Under the rocking frame of a lab shaker, a vertical drive link has to be attached. Design the piece that joins them.

Take the centre of the link's eye as origin, with the frame level. The eye holds a ball 8 mm wide with a 5 mm bore, its axis pointing front to back; the eye's body is 16 mm across and 6 mm wide, on a shank 9 mm thick, and needs room to rock. The frame's flat underside is 9.5 mm above. It has two slots for M4 screws, 13 mm to either side and 25 mm behind the eye. Those screws can only be turned from above.

The link pushes and pulls with 130 N, up to 70 times a minute. A fixed cover lies 43.5 mm below the eye. The eye drops by 10 mm as the frame tilts 9°, and 25 mm must remain for fingers under everything that moves. Occasional splashes. Quantity: 3,000 a year.

A flat top against the frame and a leg beside the eye make a simple angle, laser cut from 2 mm S355 steel and folded once.

The leg's front face is 6 mm behind the eye's centre. The ball takes 4 mm of that, and two 1 mm washers keep the link's shank off the leg as it rocks. The leg ends 7.5 mm below the eye, with rounded corners, and stays 25.0 mm above the cover at full tilt: just enough, so the drawing must not let the leg come out longer. It widens from 15 mm at the tip to 44 mm at eye height.

The screws turn only from above, so the top carries pressed-in M4 nuts in 5.4 mm holes. There the pull bends it most: 130 N x 25 mm over the 33 mm of width left beside the holes gives about 147 MPa, under half the yield. Its life under so many reversals is to be tested.

The 5.3 mm eye hole is close to the bend and is drilled after folding. Zinc plating handles the splashes.

CAD program (FreeCAD, mm):

```python
"""Link bracket. The origin lies on its top, at the leg's front face: 9.5 mm above the eye's centre and 6 mm behind it."""

import math

import FreeCAD as App
import Part
from FreeCAD import Vector

BEHIND = Vector(0, 1, 0)
LEFT = Vector(-1, 0, 0)
CLINCH_HOLE = 5.4  # for M4 clinch nuts
PLATE_T = 4
PLATE_Z = 157.5
PAD_H = 4
CARRIER_T = 2
CARRIER_Z = PLATE_Z - PLATE_T - PAD_H
LUG_R = 4
PIVOT_HOLE = 5.3
LINK_TOP = 138  # at the bottom of the stroke its eye leaves a finger 25 mm over the cover
ARM_W, ARM_L, ARM_T, ARM_TIP, ARM_HOLES = 44, 30, 2, 7.5, [(-13, 19), (13, 19)]  # the link bracket
ARM_Z = CARRIER_Z - CARRIER_T


def rounded(points):
    """A face through (x, y) or (x, y, corner radius)."""
    corners = [Vector(p[0], p[1], 0) for p in points]
    arcs = []
    ends = []  # where the outline enters and leaves each corner
    for i, p in enumerate(points):
        corner = corners[i]
        if len(p) == 2:
            arcs.append(None)
            ends.append((corner, corner))
            continue
        r = p[2]
        back = (corners[i - 1] - corner).normalize()
        ahead = (corners[(i + 1) % len(corners)] - corner).normalize()
        half = back.getAngle(ahead) / 2
        start = corner + back * (r / math.tan(half))
        end = corner + ahead * (r / math.tan(half))
        middle = corner + (back + ahead).normalize() * (r / math.sin(half) - r)
        arcs.append(Part.Arc(start, middle, end).toShape())
        ends.append((start, end))
    edges = []
    for i, arc in enumerate(arcs):
        if arc:
            edges.append(arc)
        edges.append(Part.LineSegment(ends[i][1], ends[(i + 1) % len(ends)][0]).toShape())
    return Part.Face(Part.Wire(edges))


def angle(along_x, along_y, t):
    """The section of a sheet with one bend; its outer corner is the origin."""
    return rounded([(0, 0, 2 * t), (along_x, 0), (along_x, t), (t, t, t), (t, along_y), (0, along_y)])


def arm_face(top, eye):
    """The outline of the link bracket's hanging leg."""
    return rounded([(-ARM_TIP, eye - ARM_TIP, LUG_R), (ARM_TIP, eye - ARM_TIP, LUG_R), (ARM_W / 2, eye), (ARM_W / 2, top), (-ARM_W / 2, top), (-ARM_W / 2, eye)])


eye = LINK_TOP - ARM_Z

section = angle(ARM_L, ARM_TIP - eye, ARM_T)
section.Placement = App.Placement(Vector(ARM_W / 2, 0, 0), App.Rotation(BEHIND, Vector(0, 0, -1), LEFT, "ZXY"))
arm = section.extrude(LEFT * ARM_W)

outline = arm_face(0, eye)
outline.Placement = App.Placement(Vector(0, 0, 0), App.Rotation(Vector(1, 0, 0), 90))
arm = arm.common(outline.extrude(BEHIND * ARM_L))

holes = [Part.makeCylinder(CLINCH_HOLE / 2, ARM_T, Vector(x, y, -ARM_T)) for x, y in ARM_HOLES]
holes.append(Part.makeCylinder(PIVOT_HOLE / 2, 2 * ARM_T, Vector(0, -ARM_T, eye), BEHIND))
arm = arm.cut(holes).removeSplitter()

result = arm
Part.show(result)
```
